A micro helicopter's two-blade, fixed-pitch main rotor hovers at 2,600 rpm and reaches 3,600 rpm, where each blade lifts 0.29 N. The blade hangs in a fork with a gap of 1.9 mm, closed 7.1 mm from the mast's axis, on a screw with a 1.6 mm shank at 9 mm, and may reach out to 105 mm at most. A finger pressing 1 N on its tip must fold it away unharmed. Owners replace blades themselves, and 100,000 a year go into new machines.

The blade has to swing on its screw, so the root is a plain eye, 1.8 mm thick and 3.6 mm wide, with a 1.7 mm hole. It clears the fork by 0.1 mm.

I mould it in nylon, which bends where a stiffer plastic would snap. It weighs about 0.8 g and at full speed pulls with 6 N, only 1.7 MPa across the eye. The same pull holds it out with at most 42 N mm about the screw, or 0.5 N at the tip, so a 1 N finger folds it.

Beyond the neck it is a 0.65 mm plate. A camber of 7% adds lift and stiffens it. The chord is 17 mm at 31 mm from the mast and 12 mm near the tip, and the pitch falls from 21° to 13°, because the outer part moves faster. The tip lies 93 mm from the mast. The mould parts along the camber line.

CAD program (build123d, mm):

```python
"""Blade. Its screw stands at the origin; it reaches along X and leads toward -Y."""

from build123d import *

BLADE_ROOT_D = 3.6
BLADE_ROOT_THICK = 1.8
LAG_PLAY = 0.1
BLADE_SHANK_D = 1.6
BLADE_THICK, CAMBER = 0.65, 0.07
BLADE_NECK = [(0.6, -1.6, 1.6, 0, 0, 1.5), (3, -1.7, 1.8, 0, -0.1, 1.5), (7, -2.2, 3.2, 0.2, -0.7, 1.2), (15, -2.8, 8, 0.6, -2.8, 0.8), (22, -3, 13, 1, -5.2, BLADE_THICK)]
BLADE_SPAN = [BLADE_NECK[-1], *[(*row, BLADE_THICK) for row in ((35, -3, 12, 2, -3.4), (48, -3, 11, 3, -1.6), (61, -3, 9.9, 3.9, 0.2), (74, -3, 8.8, 4.7, 2))]]
BLADE_TIP = [BLADE_SPAN[-1], *[(*row, BLADE_THICK) for row in ((78, -2.9, 7.8, 4.9, 2.6), (81, -2.4, 5.9, 5.1, 3.5), (83, -1.6, 3.6, 5.2, 4.3), (84, -0.8, 1.6, 5.3, 4.9))]]


def wing_camber(x, lead, trail, lead_z, trail_z, thick):
    """Three points on the middle line of a wing section; a thick root is flat."""
    bow = CAMBER * (trail - lead) if thick < 1.4 else 0.01
    return [Vector(x, lead, lead_z), Vector(x, (lead + trail) / 2, (lead_z + trail_z) / 2 + bow), Vector(x, trail, trail_z)]


def wing_section(*row):
    """A cambered plate across X."""
    top, under = ([point + Vector(0, 0, way * row[-1] / 2) for point in wing_camber(*row)] for way in (1, -1))
    return Face(Wire([Edge.make_spline(top), Edge.make_line(top[2], under[2]), Edge.make_spline(under[::-1]), Edge.make_line(under[0], top[0])]))


with BuildPart() as blade:
    for rows in (BLADE_NECK, BLADE_SPAN, BLADE_TIP):
        loft([wing_section(*row) for row in rows])
    Cylinder(BLADE_ROOT_D / 2, BLADE_ROOT_THICK)
    Hole((BLADE_SHANK_D + LAG_PLAY) / 2)

result = blade.part
```
